This toothed pulley turns a robot's tool shaft through its spline nut. Heights are from the nut's top face.
- Nut: 36 across, with four M3 threads on a 25 circle at 45°. A 16 mm shaft slides through it.
- Belt 291-3GT-15, lying from −3.5 to 11.5, driven by an 18-tooth pinion with flanges on both sides. Reduction 4:1, centres 73.5 apart.
- Torque 9 N m at peak, in both directions; 312 rpm.
- Room: a pocket of radius 37, with its floor at −11 and a fixed part above 15.
- The belt must not climb down off the pulley.
- Dry, under a cover; 1,000 a year.

A 4:1 reduction from 18 teeth asks for 72 teeth, and at 9 N m the belt pulls 9 / 0.0344 = 262 N. The pulley is turned from toothed 6061-T6 stock, so no teeth have to be cut.

The belt lies partly beside the nut. A skirt with a 36 mm bore therefore reaches down over the nut, which also centres the pulley. The toothed face is 16 mm wide for the 15 mm belt.

A 6 mm web rests on the nut's face and takes the four screws. Above it a dish of 50 mm sinks their heads below the rim. The 17.5 mm bore clears the shaft by 0.75 mm all round.

One bought flange, 1 mm thick, is staked on below with a rolled bead of 0.5 mm. It is 72 mm across and clears the pocket by 1 mm. The pinion's flanges guide the belt from above.

CAD program (build123d, mm):

```python
"""Roll pulley. On the spline nut, whose top face lies at z = 4 here, since the teeth begin at z = 0. The pulley takes a flange below, and its pinion has one on both sides"""

import functools
from math import acos, cos, degrees, dist, pi, radians, sin, tan
from build123d import *

CLEAR = {3: 3.4, 4: 4.5, 5: 5.5, 6: 6.6, 8: 9.0}


def polar(r, angle, centre=(0, 0)):
    return (centre[0] + r * cos(radians(angle)), centre[1] + r * sin(radians(angle)))


def ring(d, count, start=0):
    return [polar(d / 2, start + 360 * k / count) for k in range(count)]


SPLINE_NUT = dict(d=36, span=(-6, 38), race=(2, 10), holes=ring(25, 4, 45))
GROOVE = [(1.16, 0), (0.99, 0.06), (0.9, 0.22), (0.8, 0.59), (0.6, 0.93), (0.32, 1.11), (0, 1.17)]
BELT_PITCH = 3
PITCH_LINE = 0.38
BELT_PLAY = 0.5
ROLL_PULLEY = (72, 15)
RIM, RIM_T, RIM_SEAT, BEAD = 2, 1, {40: 34.5, 72: 63}, 0.5  # the flanges, and the bead that is rolled over a large pulley's
PULLEY_BORE = 17.5
PULLEY_WEB = 6
PULLEY_DISH = 50
ROLL_SKIRT = 4


def pitch_r(pulley):
    return pulley[0] * BELT_PITCH / (2 * pi)


def tip_r(pulley):
    return round(pitch_r(pulley) - PITCH_LINE, 2)


def rim_r(pulley):
    return round(tip_r(pulley) + RIM)


def face_w(pulley):
    return pulley[1] + 2 * BELT_PLAY


def tooth_points(pulley):
    """The ends and the middles of the arcs round a pulley's grooves and tips."""
    r, groove = tip_r(pulley), [*[(-u, v) for u, v in GROOVE], *GROOVE[-2::-1]]
    return [polar(r - v, degrees(u / r) + 360 * k / pulley[0]) for k in range(pulley[0]) for u, v in (*groove, (pi * r / pulley[0], 0))]


def rounded(corners):
    """A polygon whose corners (x, y, radius) are rounded."""
    ends = []
    for before, corner, after in zip(corners[-1:] + corners[:-1], corners, corners[1:] + corners[:1]):
        tip, r = Vector(*corner[:2]), corner[2] if len(corner) > 2 else 0
        back, on = (Vector(*before[:2]) - tip).normalized(), (Vector(*after[:2]) - tip).normalized()
        half = acos(max(back.dot(on), -1)) / 2
        ends.append((tip + back * r / tan(half), tip + (back + on).normalized() * (r / sin(half) - r), tip + on * r / tan(half)) if r else (tip, None, tip))
    with BuildSketch() as sketch:
        with BuildLine():
            for (start, middle, end), following in zip(ends, ends[1:] + ends[:1]):
                if middle is not None:
                    ThreePointArc(start, middle, end)
                if (following[0] - end).length > 1e-6:
                    Line(end, following[0])
        make_face()
    face = sketch.face()
    return face if face.normal_at().Z > 0 else -face


def chamfered(corners):
    """A half section (radius, z, chamfer) with its chamfers cut."""
    points = []
    for before, corner, after in zip(corners[-1:] + corners[:-1], corners, corners[1:] + corners[:1]):
        cut = corner[2] if len(corner) > 2 else 0
        points += [tuple(c + (o - c) * cut / dist(corner[:2], other[:2]) for c, o in zip(corner[:2], other)) for other in (before, after)] if cut else [corner[:2]]
    return points


def half_section(corners):
    return Plane.XZ * rounded(chamfered(corners))


CUT = Mode.SUBTRACT


@functools.cache
def tooth_gaps(pulley):
    """What lies between a pulley's teeth, which begin at z = 0, and the round of its flange."""
    points = tooth_points(pulley)
    with BuildPart() as gaps:
        with BuildSketch():
            Circle(rim_r(pulley))
            with BuildLine():
                for start, middle, end in zip(points[::2], points[1::2], [*points[2::2], points[0]]):
                    ThreePointArc(start, middle, end)
            make_face(mode=CUT)
        extrude(amount=face_w(pulley))
    return gaps.part


PULLEY_FOOT = -RIM_T - BEAD


def pulley_section(pulley, inside, staked):
    """Under the teeth lies the seat of the flange, with a lip that is rolled out into a bead."""
    seat, stock = RIM_SEAT[pulley[0]] / 2, tip_r(pulley) + RIM / 2
    lip = [(seat, -RIM_T), (seat + BEAD, -RIM_T), (seat + BEAD, PULLEY_FOOT)] if staked else [(seat, PULLEY_FOOT - BEAD), (seat - BEAD, PULLEY_FOOT - BEAD), (seat - BEAD, PULLEY_FOOT)]
    return [(stock, face_w(pulley)), (stock, 0), (seat, 0), *lip, *inside]


def over_nut(nut, skirt):
    return [(nut["d"] / 2, PULLEY_FOOT, 0.3), (nut["d"] / 2, skirt), (PULLEY_BORE / 2, skirt)]


ROLL_WEB = ROLL_SKIRT + PULLEY_WEB
ROLL_INSIDE = [*over_nut(SPLINE_NUT, ROLL_SKIRT), (PULLEY_BORE / 2, ROLL_WEB), (PULLEY_DISH / 2, ROLL_WEB), (PULLEY_DISH / 2, face_w(ROLL_PULLEY), 0.3)]
staked = True

with BuildPart() as pulley:
    revolve(half_section(pulley_section(ROLL_PULLEY, ROLL_INSIDE, staked)), Axis.Z)
    add(tooth_gaps(ROLL_PULLEY), mode=CUT)
    with Locations(*SPLINE_NUT["holes"]):
        Hole(CLEAR[3] / 2)

result = pulley.part
```
